Behind the release button of a server drive tray, this part backs up the latch and lets cooling air through. It lies on the front face of a steel web, inside a channel 23.1 mm high, whose bends leave 21.5 mm of the web flat, with room from x = -45 to 35 off the centreline. About 0.5 l/s of air passes it at 1.5 m/s at most, through holes no wider than 5 mm; the web is pierced to match. Distances ahead of the web: the button's rim rests at 4.1 mm and must stop after 3 mm of travel; a catch arm must stop at 4.9 mm, at x = -33.8; a coil spring of 4 mm bore needs a seat at x = -28. The arm's stop and the spring lie at mid-height. A 2.2 x 8 tapping screw comes through the web at x = 31, mid-height, and two more pass at x = -23.4, 7.9 mm above and below. A finger presses with about 8 N. 200,000 are made yearly.

The button's stop fixes the thickness: 4.1 - 3 = 1.1 mm. A flat moulding in PC-ABS V-0 gives the wall and all its posts in one shot, with its plain back on the steel.

Forty-five hexagonal holes, 3.7 mm across flats at 4.8 mm pitch, leave webs of 1.1 mm, equal to the thickness, so the melt fills evenly. The outer rows are cut short at the edge of the field. The open area is 4.8 cm², and 0.5 l/s passes at about 1 m/s.

Three posts stand on the front:

- a tapered one, 3.4 mm at its base, centres the spring;
- one 3.8 mm tall stops the catch arm;
- a 4.6 mm boss with a 1.8 mm pilot hole gives the screw about 7 mm of plastic.

The two other screws pass through clear 2.5 mm holes.

The part in FreeCAD (millimetres):

```python
"""Vent wall. y = 0 is the back of the 0.8 mm steel web and forward is -y, so the web's front face, from which the brief measures, lies at y = -0.8."""

import FreeCAD as App
import Part
from FreeCAD import Vector
from math import cos, radians, tan

CHANNEL_D = 11
SHEET = 0.8
DRAFT = 1
VENT_LEFT, VENT_RIGHT, VENT_H, VENT_T = -43.5, 34, 10.6, 1.1
VENT_FACE = -SHEET - VENT_T
HEX_AF, HEX_PITCH, HEX_ROW, HEX_X, HEX_FIELD = 3.7, 4.8, 4.15, -12.5, 9.1
VENTS = [(HEX_X + HEX_PITCH * (k + row % 2 / 2), row * HEX_ROW) for row in range(-2, 3) for k in range(9)]
HOUSING_SCREWS, VENT_SCREW = [(-23.4, -7.9), (-23.4, 7.9)], (31, 0)
SCREW_HOLE = 2.5
SCREW_PILOT = 1.8
BUTTON_LEFT = -41.3
BUTTON_RIGHT = -26.3
BUTTON_X = (BUTTON_LEFT + BUTTON_RIGHT) / 2
SPRING_X = -28
SPRING_POST_H = 2.2
VENT_POSTS = [(SPRING_X, 3.4, SPRING_POST_H, 10 * DRAFT), (BUTTON_X, 2.2, 3.8, DRAFT), (VENT_SCREW[0], 4.6, 6.4, DRAFT)]
FORWARD = Vector(0, -1, 0)


def hexagon(x, z):
    """A vent hole; the field's edge cuts those of the outer rows short."""
    r, half = HEX_AF / 2 / cos(radians(30)), HEX_AF / 2
    corners = [(x + half, z - r / 2), (x + half, z + r / 2), (x, z + r), (x - half, z + r / 2), (x - half, z - r / 2), (x, z - r)]
    return [Vector(u, 0, max(-HEX_FIELD, min(HEX_FIELD, v))) for u, v in corners if abs(v) < HEX_FIELD + r / 2]


def web_holes(screws):
    holes = []
    for vent in VENTS:
        points = hexagon(*vent)
        outline = Part.makePolygon(points + points[:1])
        holes.append(Part.Face(outline).extrude(Vector(0, VENT_FACE, 0)))
    for x, z in screws:
        holes.append(Part.makeCylinder(SCREW_HOLE / 2, -VENT_FACE, Vector(x, 0, z), FORWARD))
    return holes


wall = Part.makeBox(VENT_RIGHT - VENT_LEFT, VENT_T, 2 * VENT_H, Vector(VENT_LEFT, VENT_FACE, -VENT_H))
wall = wall.makeFillet(1, [e for e in wall.Edges if e.BoundBox.YLength > VENT_T / 2])
for x, d, height, taper in VENT_POSTS:
    post = Part.makeCone(d / 2, d / 2 - height * tan(radians(taper)), height, Vector(x, VENT_FACE, 0), FORWARD)
    wall = wall.fuse(post)

# the feet of the posts
feet = []
for edge in wall.Edges:
    c = edge.CenterOfMass
    if VENT_LEFT + 1 < c.x < VENT_RIGHT - 1 and abs(c.y - VENT_FACE) < 0.1 and abs(c.z) < 1:
        feet.append(edge)
wall = wall.makeFillet(0.3, feet)

wall = wall.cut(web_holes(HOUSING_SCREWS))
pilot = Part.makeCylinder(SCREW_PILOT / 2, CHANNEL_D, Vector(VENT_SCREW[0], 0, VENT_SCREW[1]), FORWARD)
wall = wall.cut(pilot)

result = wall
Part.show(result)
```
